- One of two cross walls, 154 apart, that hold the front suspension of a 1,300 kg mobile charger.
- Datum: y from the middle, z from the floor; mm.
- M10 pivot bolts run through both walls at y = ±110, z = 105 and 229.
- A steering box sits on one wall: four M8 at y = ±45, z = 138 and 200.
- A cross member, z 350 to 410, lies along the outer face. Between the walls, beams 40 wide at y = ±167 carry the dampers, whose upper bolts at z = 322 are fitted through the wall; bolt heads are about 20 across.
- Webs join the walls at y = ±85.
- Cables to the front pass near the middle, z 265 to 320.
- Braking puts 1.8 kN on each tyre at the floor: 1.8 × 229 / 124 = 3.3 kN along each lower bolt, and, with about 5 kN on the wheel in a hard stop, about 5.6 kN across it at the worse wall.
- 400 a year; wet and salted.

The wall has to hold pivot bolts, beams and a steering box in one plane, so a flat laser-cut plate does it. It is 8 mm S355. The worst bolt hole bears 5,600 / (10 × 8) = 70 MPa.

- The top is 420 wide, to back both damper beams, and laps the cross member by 52 for its welds.
- Below, it narrows to 264. That leaves 22 from the middle of each pivot hole to the side edge.
- The pivots lie 25 from the webs, so the push along the bolts goes into the webs with little bending of the plate.
- A 160 × 76 opening with 24 mm corners passes the cables.
- 30 mm holes let the damper bolts through, head and all.
- Both walls have the steering holes, so one piece serves front and back.
- The pivot holes are drilled in line through the welded frame, since welding would pull them out of line.

The model, in CadQuery:

```python
"""Bulkhead, drawn lying flat: x is the brief's y, y is its height from the floor, and z = 0 is the face toward the other wall."""

import cadquery as cq

SIDES = (-1, 1)
DECK = 410
EDGE_BREAK = 0.3  # on the cut edges that a hand meets; sheets too large or too limp to tumble are brushed flat
RAIL_H = 60
RAIL_Z = DECK - RAIL_H
BULKHEAD_T = 8
PIVOT_Y = 110
BALL_ZS = (105, 229)
ARM_T = 12
PIVOT_HOLE = 10.2
EYE_H = 28
FRONT_EYES = ((167, RAIL_Z - EYE_H), (195, BALL_ZS[0] + ARM_T / 2 + EYE_H))  # y and z, top and bottom
RACK_Z = 162
STEER_BOLTS = (90, 62)


def grid(u, v, centre=(0, 0)):
    return [(centre[0] + a * u / 2, centre[1] + b * v / 2) for a in SIDES for b in SIDES]


STEER_HOLES = grid(*STEER_BOLTS, (0, RACK_Z + 7))

half = [(PIVOT_Y + 22, BALL_ZS[0] - 21, 18), (PIVOT_Y + 22, 256, 30), (210, 296, 20), (210, DECK - 8)]
corners = half + [(-p[0], *p[1:]) for p in reversed(half)]

plate = cq.Workplane("XY").polyline([p[:2] for p in corners]).close().extrude(BULKHEAD_T)
for x, y, r in (p for p in corners if len(p) == 3):
    plate = plate.edges(cq.selectors.NearestToPointSelector((x, y, BULKHEAD_T / 2))).fillet(r)

window = cq.Workplane("XY", origin=(0, 292, 0)).rect(160, 76).extrude(BULKHEAD_T).edges("|Z").fillet(24)
plate = plate.cut(window).faces("|Z").edges().chamfer(EDGE_BREAK)

plate = (
    plate.copyWorkplane(cq.Workplane("XY"))
    .pushPoints([(s * PIVOT_Y, z) for s in SIDES for z in BALL_ZS])
    .circle(PIVOT_HOLE / 2)
    .cutBlind(BULKHEAD_T)
    .pushPoints(STEER_HOLES)
    .circle(9 / 2)
    .cutBlind(BULKHEAD_T)
    .pushPoints([(s * FRONT_EYES[0][0], FRONT_EYES[0][1]) for s in SIDES])  # the damper's bolt passes
    .circle(30 / 2)
    .cutBlind(BULKHEAD_T)
)

result = plate
```
